- A push key on the face of an outdoor control box (IP55). A finger presses it, it works a small switch on a circuit board below, and no water may get past it.
- Heights are in mm from the underside of the lid, up positive.
- Lid: 12.6 round hole; the outer face is at +3.0, and the key should end flush with it.
- Circuit board: its upper face is at -8.4. It is screwed to the lid and can press on the key.
- Switch: on the key's axis, 6 x 6 body, 3.5 button with its top at -3.4, travel 0.25, force 1.6 N. It must not be held down at rest.
- Ribs, screw bosses and a second key leave a room 19 square, with corners rounded to 3, around the axis below the lid.
- 60,000 a year; -30 to 40 °C.

One piece of silicone can be button, spring and seal together, so the key is compression moulded.

An 18 mm square frame with 1.5 mm walls stands between board and lid. It is 9.1 mm tall in a gap of 8.4, so screwing the board down squeezes it by 0.7 mm and closes the hole against water. The upper edge is narrowed to a lip, which seals at low force.

The 12 mm button hangs in the frame on a web 0.5 mm thick and moves with 0.3 mm of air around it in the lid. Its stem narrows to 3.5 mm, the size of the switch's button.

As moulded, the stem ends 5.75 mm above the frame's foot, which would clear the 5 mm high switch by 0.75 mm. Most of the squeeze falls on the long walls below the web and lowers it, which leaves roughly 0.2 mm. That is little, so the resting gap needs checking on first parts.

CAD program (CadQuery, mm):

```python
"""Key. Flush with the face. It hangs on a thin web in a frame, which the logic board presses against the lid from inside."""

import cadquery as cq

WALL = 2.5
TOP = 50
PANEL_T = 0.5
KEY_D = 12
BOARD_T = 1.6
LOGIC_AT = (-10, 58, 37)
TACT_H = 5
KEY_PLAY = 0.3
KEY_FRAME = 18
KEY_WEB = 15
KEY_LIP_SQUEEZE, KEY_FOOT_SQUEEZE = 0.25, 0.45  # how far the frame, as moulded, is drawn past the lid's underside and the board's upper face

r, foot, top = KEY_D / 2, LOGIC_AT[2] + BOARD_T - (TOP - PANEL_T - WALL), WALL + PANEL_T
tip = foot + TACT_H + KEY_PLAY


def outline(width, inset=0):
    """A rounded square of this width, with its edges moved in by inset."""
    side = width - 2 * inset
    return cq.Sketch().rect(side, side).vertices().fillet(width / 2 - r - inset)


def block(width, z0, z1):
    """A straight rounded block from z0 to z1."""
    return cq.Workplane("XY", origin=(0, 0, z0)).placeSketch(outline(width)).extrude(z1 - z0)


def bevelled(width, z0, z1, inset):
    """A rounded block from z0 to z1, with its upper edges moved in by inset."""
    upper = outline(width, inset).moved(cq.Location(cq.Vector(0, 0, z1 - z0)))
    return cq.Workplane("XY", origin=(0, 0, z0)).placeSketch(outline(width), upper).loft(ruled=True)


button = (
    cq.Workplane("XZ")
    .polyline([(0, tip), (1.75, tip), (2.5, -1.2), (r, -1.2), (r, top - 0.4), (r - 0.4, top), (0, top)])
    .close()
    .revolve(360, (0, 0, 0), (0, 1, 0))
)

key = (
    block(KEY_FRAME, foot - KEY_FOOT_SQUEEZE, -1)
    .union(bevelled(KEY_FRAME, -1, KEY_LIP_SQUEEZE, 0.3))
    .cut(block(KEY_WEB, foot - KEY_FOOT_SQUEEZE, -1.5))
    .cut(bevelled(KEY_WEB, -1, KEY_LIP_SQUEEZE, -0.3))
    .union(button)
)

result = key
```
